Design the shaft that makes two discs orbit in a robot reducer. Each reducer has three, turning in phase; 6,000 are needed a year. Heights z are along the shaft.

1. The discs orbit by 2.2 mm, opposite each other, and meet at z = 52. Each runs on a ringless roller set, 42 mm inside, between z = 32.5 and 71.5. The rollers run directly on the shaft.
2. Washers 2 mm thick, bore 30.8 mm, lie against both ends of that zone. Taper bearing cones, bore 25 mm and 22 mm wide with a 1 mm corner, clamp them.
3. A gear hub fills z = 106.5 to 116.5: spline 24 × 14 × 1.5 to JIS D 2001, with a 24 mm circlip on each side.
4. Room: z = 0 to 125.
5. Rated load: 16.6 kN across the shaft and 26 N m; five times that in a stop. The torque reverses.
6. Orbit and spline must agree in angle on every shaft.

The rollers run on the shaft itself, so it needs a hard skin over a tough core: 16MnCr5, forged, turned, hobbed, carburised and ground.

Two 42 mm eccentrics stand 2.2 mm off the axis, in opposite directions. A rounded waist of 35 mm between them gives the grinding wheel somewhere to run out.

At each end a collar of 30 × 1 mm centres the washer. It is lower than the washer, so the cone clamps the washer and not the collar. The journal meets the collar in a 2 mm fillet, undercut by 0.2 mm, which the grinding wheel never touches. The journals are 0.02 mm oversize, so the cones do not creep when the torque reverses.

A neck of 19.5 mm below the spline lets the hob run out. A flat on the lower end, in line with eccentrics and spline, sets the angle for each machine and holds the three shafts in phase at assembly.

The part in FreeCAD (millimetres):

```python
"""Crankshaft."""

import math
import FreeCAD as App
import Part
from FreeCAD import Vector

PRESSURE_ANGLE = 20
HOB_DEPTH = 1.25  # modules under the pitch line
HOB_CORNER = 0.2  # modules
THROW = 2.2
PLATE_LIP_H = 7.5
SPACER_T = 2
MAIN_W = 20
PIN_ZONE = 45  # the eccentrics' zone and RECESS_H at each end
LOW_Z = PLATE_LIP_H + SPACER_T + MAIN_W  # RECESS_H below the eccentrics
HIGH_Z = LOW_Z + PIN_ZONE  # RECESS_H above the eccentrics
MID_Z = (LOW_Z + HIGH_Z) / 2
EDGE = 1  # outside chamfers and large lead-ins
LEAD = 0.5  # small lead-ins
SEAT_PRESS = 0.02  # on the diameter: cones on m5 journals, so that they do not shift when the torque reverses
RECESS_H = 3
ECCENTRIC_D = 42
ECCENTRIC_W = PIN_ZONE / 2 - RECESS_H
WAIST_D = 35  # the rounded relief between the eccentrics
WAIST_W = 2
COLLAR_D = 30  # centres each thrust washer, clear of the journal's fillet
COLLAR_H = 1  # lower than the washer, which the cone clamps
COLLAR_FILLET = 0.4
UNDERCUT_R = 2  # the fillet at each journal's root, left as carburised
UNDERCUT_DEPTH = 0.2  # under the ground journal
JOURNAL_LOW_L = 28
JOURNAL_HIGH_L = 22
FLAT_R = 9  # the flat that phases eccentrics and spline, and holds the cranks in phase for assembly
FLAT_H = 3.5
NECK_D = 19.5  # under the spline's root, where the hob runs out
SPLINE_D = 23.7  # JIS D 2001, 24 x 14 x 1.5
SPLINE_TEETH = 14
SPLINE_MODULE = 1.5
SPLINE_SHIFT = 0.8  # cut by a full-depth hob, so the root lies 0.4 deeper
SPLINE_PLAY = 0.04
SPLINE_Z = 104
CRANK_TOP = 121
CRANK_CENTRE_D = 4.5  # 60 degree centre holes
GEAR_W = 13
GEAR_Z = 106.5
GEAR_RECESS_H = 3
HUB_W = GEAR_W - GEAR_RECESS_H
TAPER_BORE = 25
JOURNAL_D = TAPER_BORE + SEAT_PRESS
CLIP_SLOT = 1.3
CLIP_GROOVE_D = 22.9
ORIGIN, Z_AXIS = Vector(0, 0, 0), Vector(0, 0, 1)


def polar(radius, angle):
    return (radius * math.cos(math.radians(angle)), radius * math.sin(math.radians(angle)))


def turned(point, angle):
    return polar(math.hypot(*point), math.degrees(math.atan2(point[1], point[0])) + angle)


def section(points):
    """A half section, to be revolved about z. A point with a third number is reached on an arc of that radius."""
    edges = []
    for start, (r, z, *arc) in zip(points, points[1:] + points[:1]):
        a, b = Vector(start[0], 0, start[1]), Vector(r, 0, z)
        if arc:
            chord = b - a
            sagitta = arc[0] - math.sqrt(arc[0]**2 - (chord.Length / 2) ** 2)
            left = Vector(-chord.z, 0, chord.x).normalize()  # arcs bulge to the left of their run
            edges.append(Part.Arc(a, (a + b) * 0.5 + left * sagitta, b).toShape())
        else:
            edges.append(Part.LineSegment(a, b).toShape())
    return Part.Face(Part.Wire(edges))


def point_of(diameter, angle):
    """The length of a drill's or countersink's cone."""
    return diameter / 2 / math.tan(math.radians(angle / 2))


def gap_points(module, teeth, shift, backlash, top, count=12):
    """One flank of a tooth gap as the hob generates it, from the root's middle on +x out to the radius top."""
    alpha, pitch_r, corner = math.radians(PRESSURE_ANGLE), module * teeth / 2, HOB_CORNER * module
    x0 = pitch_r + (shift - HOB_DEPTH) * module + corner  # the centre of the hob tooth's corner
    y0 = math.pi * module / 4 + backlash / 2 - (HOB_DEPTH * module - corner) * math.tan(alpha) - corner / math.cos(alpha)
    hob = [(x0 - corner, y0 * k / 20, math.pi / 2) for k in range(20)]
    hob += [(x0 - corner * math.sin(a), y0 + corner * math.cos(a), a) for a in (math.pi / 2 + (alpha - math.pi / 2) * k / 60 for k in range(61))]
    hob += [(hob[-1][0] + module * k / 100, hob[-1][1] + module * k / 100 * math.tan(alpha), alpha) for k in range(1, 400)]
    fine, run = [], [0]
    for x, y, lean in hob:  # each point of the hob cuts when its normal passes through the pitch point
        slide = (pitch_r - x) / math.tan(lean)
        fine.append(turned((x, slide), math.degrees((y - slide) / pitch_r)))
        if len(fine) > 1:
            run.append(run[-1] + math.dist(*fine[-2:]))
        if math.hypot(*fine[-1]) > top:
            break
    spots = [(min(sum(r <= s for r in run), len(run) - 1), s) for s in (run[-1] * k / count for k in range(count + 1))]  # evenly spaced
    return [tuple(b + (a - b) * (run[i] - s) / (run[i] - run[i - 1]) for a, b in zip(fine[i - 1], fine[i])) for i, s in spots]


def tooth_gap(module, teeth, shift, backlash, tip_d):
    """A tooth gap about +x, open to beyond the tips."""
    flank = gap_points(module, teeth, shift, backlash, tip_d / 2 + 0.05 * module)
    points, (x, y) = [(u, -v) for u, v in flank[:0:-1]] + flank, flank[-1]
    curve = Part.BSplineCurve()
    curve.interpolate(Points=[Vector(u, v, 0) for u, v in points], Parameters=[float(k) for k in range(len(points))])
    outside = Part.makePolygon([Vector(x, y, 0), Vector(tip_d / 2 + module, y, 0), Vector(tip_d / 2 + module, -y, 0), Vector(x, -y, 0)])
    return Part.Face(Part.Wire([curve.toShape()] + outside.Edges))


CRANK_LOW = MID_Z - ECCENTRIC_W - JOURNAL_LOW_L
NECK_Z = MID_Z + ECCENTRIC_W + JOURNAL_HIGH_L
CLIP_SLOT_Z = (GEAR_Z - CLIP_SLOT, GEAR_Z + HUB_W)

journal, neck, spline, groove = JOURNAL_D / 2, NECK_D / 2, SPLINE_D / 2, CLIP_GROOVE_D / 2
centre, deep = CRANK_CENTRE_D / 2, point_of(CRANK_CENTRE_D, 60)
collar, root, under, over = COLLAR_D / 2, journal - UNDERCUT_DEPTH + UNDERCUT_R, MID_Z - ECCENTRIC_W, MID_Z + ECCENTRIC_W
run_out = COLLAR_H + UNDERCUT_R + math.sqrt(UNDERCUT_R**2 - (UNDERCUT_R - UNDERCUT_DEPTH) ** 2)
crank = section([
    (0, CRANK_LOW + deep), (centre, CRANK_LOW), (journal - LEAD, CRANK_LOW), (journal, CRANK_LOW + LEAD),
    (journal, under - run_out), (root, under - COLLAR_H, UNDERCUT_R), (collar, under - COLLAR_H),
    (collar, under - COLLAR_FILLET), (collar + COLLAR_FILLET, under, COLLAR_FILLET),
    (collar + COLLAR_FILLET, over), (collar, over + COLLAR_FILLET, COLLAR_FILLET),
    (collar, over + COLLAR_H), (root, over + COLLAR_H), (journal, over + run_out, UNDERCUT_R),
    (journal, NECK_Z - LEAD), (journal - LEAD, NECK_Z), (neck + EDGE, NECK_Z), (neck, NECK_Z + EDGE, EDGE),
    (neck, SPLINE_Z), (spline, SPLINE_Z),
    *[p for z in CLIP_SLOT_Z for p in ((spline, z), (groove, z), (groove, z + CLIP_SLOT), (spline, z + CLIP_SLOT))],
    (spline, CRANK_TOP - LEAD), (spline - LEAD, CRANK_TOP), (centre, CRANK_TOP), (0, CRANK_TOP - deep)]).revolve(ORIGIN, Z_AXIS, 360)
crank.rotate(ORIGIN, Z_AXIS, 180 / SPLINE_TEETH)  # puts the seam in a tooth gap, so that it splits no tooth

# two opposed eccentrics
crank = crank.fuse([
    Part.makeCylinder(ECCENTRIC_D / 2, ECCENTRIC_W - WAIST_W / 2, Vector(x, 0, z))
    for x, z in ((THROW, MID_Z + WAIST_W / 2), (-THROW, MID_Z - ECCENTRIC_W))])
waist, low, high = (WAIST_D + WAIST_W) / 2, MID_Z - WAIST_W / 2, MID_Z + WAIST_W / 2
relief = section([(0, low), (waist, low), (waist, high, WAIST_W / 2), (0, high)]).revolve(ORIGIN, Z_AXIS, 360)
crank = crank.fuse(relief).removeSplitter()
ends = sorted(
    [e for e in crank.Edges if type(e.Curve) is Part.Circle and abs(e.Curve.Radius - ECCENTRIC_D / 2) < 0.01],
    key=lambda e: e.CenterOfMass.z)
crank = crank.makeChamfer(LEAD, [ends[0], ends[-1]])

# flat and spline, both in line with the eccentrics
flat = Part.makeBox(JOURNAL_D, JOURNAL_D, FLAT_H, Vector(FLAT_R, -JOURNAL_D / 2, CRANK_LOW))
gap = tooth_gap(SPLINE_MODULE, SPLINE_TEETH, SPLINE_SHIFT, SPLINE_PLAY, SPLINE_D).extrude(Vector(0, 0, CRANK_TOP - SPLINE_Z))
gap.translate(Vector(0, 0, SPLINE_Z))
gaps = [gap.rotated(ORIGIN, Z_AXIS, (k + 0.5) * 360 / SPLINE_TEETH) for k in range(SPLINE_TEETH)]
crank = crank.cut([flat] + gaps)

result = crank
Part.show(result)
```
